Two of a small quadcopter's four rotors turn clockwise, seen from above, and need this propeller: 400,000 a year. Each gives 14 g of thrust in a hover and 21 g at full throttle, at about 21,000 and 26,000 rpm. It goes on a plain 1.0 mm shaft that stands 5 mm above the motor's shoulder, round which the motor's nose rises 0.5 mm. The housing round the motor is 9.1 mm across and ends 1.2 mm above the shoulder, with a 4.4 mm hole for the shaft. Folding leaves room for 56 mm over the tips and, at the hub, 7.5 mm above the shoulder. Beginners will fly it into walls and furniture, and must be able to pull it off and press on a new one by hand.

Crashes decide the material: polypropylene bends where a stiffer plastic would snap. Injection moulding forms hub and both blades in one shot.

I make it 55 mm across, inside the 56 mm allowed. The blades are 7.6 mm wide at most, 0.95 mm thick in the middle and 0.4 mm at the edges of the section. Their pitch falls from 20 degrees at 7 mm radius to 10 degrees near the tip, because the tip moves faster through the same inflow. At 26,000 rpm a blade of about 0.11 g, centred 14 mm out, pulls with about 11 N. That is roughly 4 MPa at its root, which is low for this plastic.

The bore is 0.95 mm, a light press on the shaft, with a 0.3 mm lead-in. It is 4.1 mm deep, so the hub can sit 1 mm above the motor's shoulder, clear of its nose. The blades then pass more than 1 mm over the housing. Grip after several changes needs testing.

The model, in CadQuery:

```python
"""Propeller A. Turns clockwise, seen from above. z runs up from the hub's lower end, which sits 1 mm above the motor's shoulder."""

import math
import cadquery as cq

LEAD_IN = 0.3
PROP_D = 55
HUB_D = 3.6
HUB_H = 4.8
HUB_DOME = 1.1
HUB_STEM, HUB_DIMPLE = (3, 1.4), (1.1, 0.25)  # diameter and height; diameter and depth
PROP_BORE, PROP_BORE_L = 0.95, 4.1  # pressed on the 1 mm shaft
BLADE_T, BLADE_EDGE, BLADE_Z, BLADE_CAMBER_R = 0.95, 0.4, 2.9, 20  # thickness
BLADE_PITCH = [(0.5, 24, 2.2), (7, 20, 3.7), (14, 15, 4.1), (21, 12, 3.7), (28.5, 10, 2.2)]  # radius, degrees, half width of the section
BLADE_PLAN = [(1, 1.3), (3, 2.3), (7, 3.3), (13, 3.8), (20, 3.3), (25, 2.1)]  # radius, half width


def tan(degrees):
    return math.tan(math.radians(degrees))


def sag(x, radius):
    return radius - math.sqrt(radius ** 2 - x ** 2)


def blade_line(pitch, half, middle=0, edge=0):
    """Three points across a blade: on its cambered mean surface, or raised from it."""
    return [(y, BLADE_Z + y * tan(pitch) - sag(y, BLADE_CAMBER_R) + rise) for y, rise in ((-half, edge), (0, middle), (half, edge))]


def blade_sheet():
    """The twisted aerofoil that a blade is trimmed from."""
    sections = []
    for r, pitch, half in BLADE_PITCH:
        top = blade_line(pitch, half, BLADE_T / 2, BLADE_EDGE / 2)
        under = blade_line(pitch, half, -BLADE_T / 2, -BLADE_EDGE / 2)
        section = (
            cq.Workplane("YZ", origin=(r, 0, 0))
            .moveTo(*top[0])
            .threePointArc(top[1], top[2])
            .lineTo(*under[2])
            .threePointArc(under[1], under[0])
            .close()
        )
        sections.append(section.val())
    return cq.Workplane(obj=cq.Solid.makeLoft(sections))


def make_propeller_b():
    """Turns anticlockwise, seen from above."""
    blade = (
        cq.Workplane("XY", origin=(0, 0, -3))
        .spline([*BLADE_PLAN, (PROP_D / 2, 0), *[(r, -w) for r, w in reversed(BLADE_PLAN)]])
        .close()
        .extrude(12)
        .intersect(blade_sheet())
    )
    (stem_d, stem_h), (dimple_d, dimple_h) = HUB_STEM, HUB_DIMPLE
    hub = (
        cq.Workplane("XZ")
        .polyline([(0, 0), (stem_d / 2, 0), (stem_d / 2, stem_h), (HUB_D / 2, stem_h + LEAD_IN), (HUB_D / 2, HUB_H), (0, HUB_H)])
        .close()
        .revolve(360, (0, 0, 0), (0, 1, 0))
        .edges(">Z")
        .fillet(HUB_DOME)
    )
    hub = hub.faces(">Z").workplane(origin=(0, 0, HUB_H)).hole(dimple_d, dimple_h)
    hub = hub.faces("<Z").workplane(origin=(0, 0, 0)).hole(PROP_BORE, PROP_BORE_L)
    hub = hub.faces("<Z").edges(cq.selectors.RadiusNthSelector(0)).chamfer(LEAD_IN)
    return hub.union(blade).union(blade.rotate((0, 0, 0), (0, 0, 1), 180))


result = make_propeller_b().mirror("XZ")
```
